We need the free-running front wheel of a small rubber track. It carries an HTD 5M belt, 25 mm wide and 520 mm long, which also runs round an equal driven wheel 195 mm behind.

The wheel turns on a fixed 8 mm axle with a 10 mm collar, 1 mm wide, at the wheel's middle. On each side the axle has a ground 12 mm sleeve, from 7.7 to 12.5 mm off the middle, for a seal. A belt flange goes on each end: pilot 34.2 mm across and 1.5 mm deep, bore 22.6 mm, three M2 screws on a 14.1 mm radius. Between each two screws it has two 4 mm drain holes, at 40 degree steps on the same radius. The side plates stand 28 mm apart.

In reverse the belt can pull with 357 N on each run. The track works in dirty water down to 60 m. Make 80 a year.

Belt length settles the teeth: (520 - 2 x 195) / 5 = 26. The rim is 25.4 mm wide for the 25 mm belt.

Two 8 x 19 x 6 ball bearings sit either side of the axle's collar and share 2 x 357 = 714 N, so 357 N each. A 12 x 19 x 5 lip seal has the same outside diameter, so one straight 18.99 mm bore takes bearings and seals. The seal must be a pressure type, rated 10 bar: 60 m of water is about 6 bar, and an ordinary lip seal stands only about 0.5 bar. Circlip grooves 6.5 mm from the middle hold the bearings against the collar.

I choose 6061-T6, anodised. Rim, bore and grooves are turned in one chucking, which keeps the belt running true to the bearings; the tooth gaps are then milled from both ends. Each face has a ring-shaped recess for the flange's pilot, with three M2 threads in its floor. Six 5 mm through holes between the threads take out about 7 g.

The model, in CadQuery:

```python
"""Idler wheel."""

import math
import cadquery as cq

PITCH = {1.6: 0.35, 2: 0.4, 2.5: 0.45, 3: 0.5, 4: 0.7, 5: 0.8, 6: 1, 8: 1.25}  # ISO 261 coarse
B698 = (8, 19, 6)
CIRCLIP_GROOVE, CIRCLIP_SLOT = 20, 1.1  # DIN 472, bore 19
LEAD = 0.3
SEAT_FIT = 0.01
WHEEL_SEAT = B698[1] - SEAT_FIT
POINT = math.tan(math.radians(20))  # 140 degree drill point
BELT_PITCH = 5
WHEEL_TEETH = 26
CORD_R = WHEEL_TEETH * BELT_PITCH / (2 * math.pi)
WHEEL_R = CORD_R - 0.57
NOTCH_D = 3.3
NOTCH_H = 2.16
NOTCH_TIP = 0.45
WHEEL_W = 25.4
FLANGE_BORE = 22.6
FLANGE_PILOT = 34.2
FLANGE_SINK = 1.5
WHEEL_HOLE_R = 14.1
BEARING_Z = 0.6
IDLER_PLAY = 0.1


def tap_drill(m, pitch=None):
    core = m - (pitch or PITCH[m])
    return round(core, 2 if core <= 3 else 1)


def tapped(m, depth):
    """Blind threads, drilled two pitches deeper."""
    r, core = m / 2, tap_drill(m) / 2
    drilled = depth + 2 * PITCH[m]
    return (
        cq.Workplane("XZ")
        .polyline([(0, 0), (r, 0), (r, -depth), (core, -depth), (core, -drilled), (0, -drilled - POINT * core)])
        .close()
        .revolve(360, (0, 0), (0, 1))
    )


def recess(d, z, width):
    """A groove in a bore."""
    return cq.Workplane("XY", origin=(0, 0, z)).circle(d / 2).extrude(width)


def polar(r, angle):
    return r * math.cos(angle), r * math.sin(angle)


CIRCLIP_Z = BEARING_Z + B698[2]
NOTCH_AT = WHEEL_R - NOTCH_H + NOTCH_D / 2
IDLER_CIRCLIP_Z = CIRCLIP_Z - IDLER_PLAY
WHEEL_HOLES, FLANGE_SCREWS = (
    [polar(WHEEL_HOLE_R, 2 * math.pi * k / 9) for k in range(9) if (k % 3 == 0) == screwed]
    for screwed in (False, True)
)


def on_rim(edge):
    c = edge.Center()
    return abs(math.hypot(c.x, c.y) - WHEEL_R) < 0.001 and abs(c.y) > 0.001


def toothed_wheel(bore, circlips):
    body = (
        cq.Workplane("XY", origin=(0, 0, -WHEEL_W / 2))
        .circle(WHEEL_R)
        .extrude(WHEEL_W)
        .polarArray(NOTCH_AT, 90, 360, WHEEL_TEETH)
        .circle(NOTCH_D / 2)
        .cutBlind(WHEEL_W)
        .edges("|Z")
        .filter(on_rim)
        .fillet(NOTCH_TIP)
        .pushPoints(WHEEL_HOLES)
        .circle(5 / 2)
        .cutBlind(WHEEL_W)
        .cut(bore)
    )

    floor = WHEEL_W / 2 - FLANGE_SINK
    flange = (
        cq.Workplane("XY", origin=(0, 0, floor))
        .circle((FLANGE_PILOT + 0.1) / 2)
        .circle((FLANGE_BORE - 0.4) / 2)
        .extrude(FLANGE_SINK)
    )
    screw = tapped(2, 4.5)
    for x, y in FLANGE_SCREWS:
        flange = flange.union(screw.translate((x, y, floor)))
    body = body.cut(flange).cut(flange.mirror("XY"))

    for z in circlips:
        body = body.cut(recess(CIRCLIP_GROOVE, z, CIRCLIP_SLOT))
    return body


idler_bore = (
    cq.Workplane("XZ")
    .polyline([
        (0, -WHEEL_W / 2),
        (WHEEL_SEAT / 2 + LEAD, -WHEEL_W / 2),
        (WHEEL_SEAT / 2, -WHEEL_W / 2 + LEAD),
        (WHEEL_SEAT / 2, WHEEL_W / 2 - LEAD),
        (WHEEL_SEAT / 2 + LEAD, WHEEL_W / 2),
        (0, WHEEL_W / 2),
    ])
    .close()
    .revolve(360, (0, 0), (0, 1))
)

result = toothed_wheel(idler_bore, (-IDLER_CIRCLIP_Z - CIRCLIP_SLOT, IDLER_CIRCLIP_Z))
```
